A bolt-on roll frame stands on four steel posts of a mine vehicle. Each post needs a top that the frame's foot can be bolted to and taken off again.

The post is a 60 mm square tube with a 3 mm wall. Its centre is the datum. The foot above it is 70 x 124 mm, long side fore and aft, with a 14 mm hole in the middle. Two M10 screws come down through it, 46 mm ahead of and behind centre, and reach 12 mm below its underside. There is no room for a spanner beneath.

If the vehicle leans its own weight on the roll hoop, one foot lifts with 6.6 kN. Ten vehicles a year.

With no spanner below, the thread has to be in the cap itself. I make it a 10 mm plate of S235, laser-cut and then tapped M10 in two places. That gives one diameter of thread, and the screws come 2 mm out beneath.

The outline copies the foot, 70 x 124 mm with 12 mm corners. The tapped holes lie 16 mm outside the tube's face, which keeps the screw tips clear of the weld round the post.

Each screw pulls 3.3 kN at that 16 mm, so 53 N m bends the plate along the tube's edge. Over 70 mm of width this is 45 MPa. A 14 mm hole in the middle meets the one in the foot.

The model, in build123d:

```python
"""Stanchion cap."""

import math
from build123d import *

CAP_T = 10
FOOT_PITCH = 92


def spread(pitch, middle=0):
    return (middle - pitch / 2, middle + pitch / 2)


def outline(corners):
    """A flat outline through corners (u, v), or (u, v, radius) where they are rounded."""
    points, edges, stops = [Vector(corner[:2]) for corner in corners], [], []
    for before, point, after, corner in zip(points[-1:] + points, points, points[1:] + points[:1], corners):
        back, ahead, radius = (before - point).normalized(), (after - point).normalized(), sum(corner[2:])
        half = math.radians(back.get_angle(ahead)) / 2
        stops.append((point + back * radius / math.tan(half), point + ahead * radius / math.tan(half)))
        if radius:
            edges.append(Edge.make_tangent_arc(stops[-1][0], -back, stops[-1][1]))
    edges += [Edge.make_line(a[1], b[0]) for a, b in zip(stops, stops[1:] + stops[:1])]
    face = Face(Wire(edges))
    return face if face.normal_at().Z > 0 else -face


def rectangle(w, h, radius=5, u=0, v=0):
    return [(u + a * w / 2, v + b * h / 2, *[radius] * (radius > 0)) for a, b in ((-1, -1), (1, -1), (1, 1), (-1, 1))]


thickness = CAP_T
corners = rectangle(70, FOOT_PITCH + 32, 12)
holes = [(0, y, 10) for y in spread(FOOT_PITCH)] + [(0, 0, 14)]
windows = ()
plane = Plane.XY

with BuildPart() as piece:
    with BuildSketch(plane):
        add(outline(corners))
        for u, v, d in holes:
            with Locations((u, v)):
                Circle(d / 2, mode=Mode.SUBTRACT)
        for window in windows:
            add(outline(window), mode=Mode.SUBTRACT)
    extrude(amount=thickness / 2, both=True)

result = piece.part
```
